Three leads cross a robot's wrist joint as a flat spiral that winds and unwinds over ±135°. We need the drum that they wind on.

It is screwed to the end of a turning journal: a ring face, 50 outside and 30 inside, with two M3 threads 40.5 apart. The leads (3.5, 3.5 and 2 mm) lie in one row, 9 high and 3.5 thick, which clip and tie squeeze to 8.8 by 3.3. They start at a fixed clip outside and must be held on the drum by a 2.5 mm cable tie. From there they go down through the journal's middle and must not move any more.

From the journal's face there are 12 mm to a fixed cover above, and 13.5 mm within 18 mm of the axis. A fixed deck lies 0.5 mm below that face. The cover's wall is about 37 mm from the axis near the journal's face, and closes in to 33 mm at 10 mm above it; toward the clip the room is open. The leads must not catch or chafe. 400 a year.

The drum needs a floor for the spiral to lie on, a hub to wind on, and a way down for the leads. I print it in one piece from PA12 powder, which needs no mould, and have it tumbled smooth because the leads slide on it.

The floor is 72 mm across and 2.5 thick, and is meant to keep the loose outer turn off the fixed deck. With 66 mm across, 4 mm would stay open between its edge and the cover's wall, where a 3.5 mm lead can drop 3 mm on to the deck and catch on the edge. The 1 mm that stays open at 72 mm is less than the thinnest lead. Toward the clip no wall holds the leads in, so they must be watched there on the first arm, with the spiral at its loosest. The hub is 25 mm across and 9 high, as high as the loose row of leads. Wound tight, their middle has a radius of 14 mm, four times the thickest lead. The total height is 11.5 mm in the 12 available; the cable tie stands 1 mm higher and runs in the deeper middle. Its head is about 3 mm thick and goes inside the hub, as there are only 2 mm above it.

The hub and the inner part of the floor are cut away over 130°, and through that window the leads dive into the journal. Just before it, a 2.9 mm slot in the floor lets the cable tie go round leads and hub wall, so nothing beyond it moves.

The two M3 screws are countersunk and leave nothing to catch on.

The part in CadQuery (millimetres):

```python
"""Wrist drum. The wrist's spiral winds on its hub and is tied to it; past the tie the leads dive through the window.

z runs outward along the axis of the journal (here called trunnion); the journal's face, on which the drum stands, is at z = 42.5.
"""

import math
import cadquery as cq

LEAD_IN = 0.5
CLEARANCE = {3: 3.4}

PACK = (3.3, 8.8)
DRUM_WALL = 1.5
FORE_DECK = 42
WRIST_DRUM, WRIST_DRUM_D, WRIST_DRUM_FLOOR, WRIST_HUB, WRIST_HUB_HIGH = FORE_DECK + 0.5, 72, 2.5, 25, 9  # the floor ends 1 mm from the cover's wall, so that no lead drops past it
WRIST_DRUM_TOP, WRIST_WINDOW, WRIST_TIE_ANGLE, SMALL_TIE = WRIST_DRUM + WRIST_DRUM_FLOOR + WRIST_HUB_HIGH, (205, 335), 190, (2.5, 1)
WRIST_DRUM_SCREWS = [(0, 40.5 / 2), (0, -40.5 / 2)]


def polar(radius, angle):
    return radius * math.cos(math.radians(angle)), radius * math.sin(math.radians(angle))


floor, hub, bore = WRIST_DRUM + WRIST_DRUM_FLOOR, WRIST_HUB / 2, WRIST_HUB / 2 - DRUM_WALL
(start, end), (wide, thick) = WRIST_WINDOW, SMALL_TIE
rim, reach = WRIST_DRUM_D / 2, hub + PACK[0] + 0.5

window = (
    cq.Workplane("XY")
    .lineTo(*polar(reach, -end))
    .threePointArc(polar(reach, -(start + end) / 2), polar(reach, -start))
    .close()
    .extrude(WRIST_DRUM_TOP)
)
tie = (
    cq.Workplane("XY")
    .box(hub + PACK[0] + thick + 0.3, wide + 0.4, floor + 0.2, centered=(False, True, False))
    .rotate((0, 0, 0), (0, 0, 1), -WRIST_TIE_ANGLE)
)

drum = (
    cq.Workplane("XZ")
    .polyline([
        (bore, WRIST_DRUM), (rim, WRIST_DRUM), (rim, floor - LEAD_IN), (rim - LEAD_IN, floor),
        (hub, floor), (hub, WRIST_DRUM_TOP), (bore, WRIST_DRUM_TOP),
    ])
    .close()
    .revolve(360, (0, 0, 0), (0, 1, 0))
    .cut(window)
    .cut(tie)
    .copyWorkplane(cq.Workplane("XY", origin=(0, 0, floor)))
    .pushPoints(WRIST_DRUM_SCREWS)
    .cskHole(CLEARANCE[3], 6.72, 90)
)

result = drum
```
